Requirements for a heat barrier behind a brake pad:

- The pad's steel plate is hot and flat, 68 x 35 mm. The barrier lies loose on its back.
- A thin steel cover lies on top and holds the barrier in place with tabs round the plate's edges. The tabs' bends begin 1.2 mm inside those edges.
- Two pistons press on the cover with 3,700 N each. Their rims are rings of 20 mm inside and 25.3 mm outside diameter, centred 16.5 mm either side of the plate's middle and 3 mm below it.
- Between plate and pistons, 1.5 mm is free for barrier and cover together.
- Little heat may pass to the pistons and the brake fluid, and the barrier must not creep or crush.
- Yearly quantity: 20,000.

The surroundings are wet and dusty.

A flat sheet is all that the space allows. The sheet is drawn as phenolic laminate, 1.2 mm thick, cut to a plain outline; its size holds, but the material must change, for the heat's sake (see below). It conducts heat far less well than the steel either side of it.

The sheet measures 65.6 x 32.6 mm. That is 1.2 mm inside the plate's edge all round, so it ends where the cover's bends begin and lies flat under it. It still reaches 16.3 mm below the middle, past the lowest point of the pistons' rims at 3 + 12.7 = 15.7 mm, so the whole load is supported. The corners have R6.

Each rim covers about 190 mm², and 3,700 / 190 = 19.5 MPa, well below the laminate's crushing strength when cold. The cover's tabs locate the sheet, so it needs no holes or glue.

Heat is where it fails: common phenolic laminates weaken and creep above about 150 °C, which a pad's plate can pass in hard braking, and the resin chars if the plate gets very hot. So phenolic laminate misses the need not to creep. The sheet must be made of rigid silicone-bonded mica laminate instead, in the same size: it insulates about as well and keeps its strength far above 150 °C. It must still be tested on a long descent.

The model, in CadQuery:

```python
"""Insulator. Keeps the near pad's heat from pistons, seals and fluid."""

import cadquery as cq

PAD_U, PAD_BOTTOM, PAD_TOP, PAD_R = 34, 101, 136, 6
STRIP_R = 1.2
INSULATOR_T = 1.2
SHIM_W = PAD_TOP - PAD_BOTTOM

result = (
    cq.Workplane("XY")
    .rect(2 * (PAD_U - STRIP_R), SHIM_W - 2 * STRIP_R)
    .extrude(INSULATOR_T)
    .edges("|Z")
    .fillet(PAD_R)
)
```
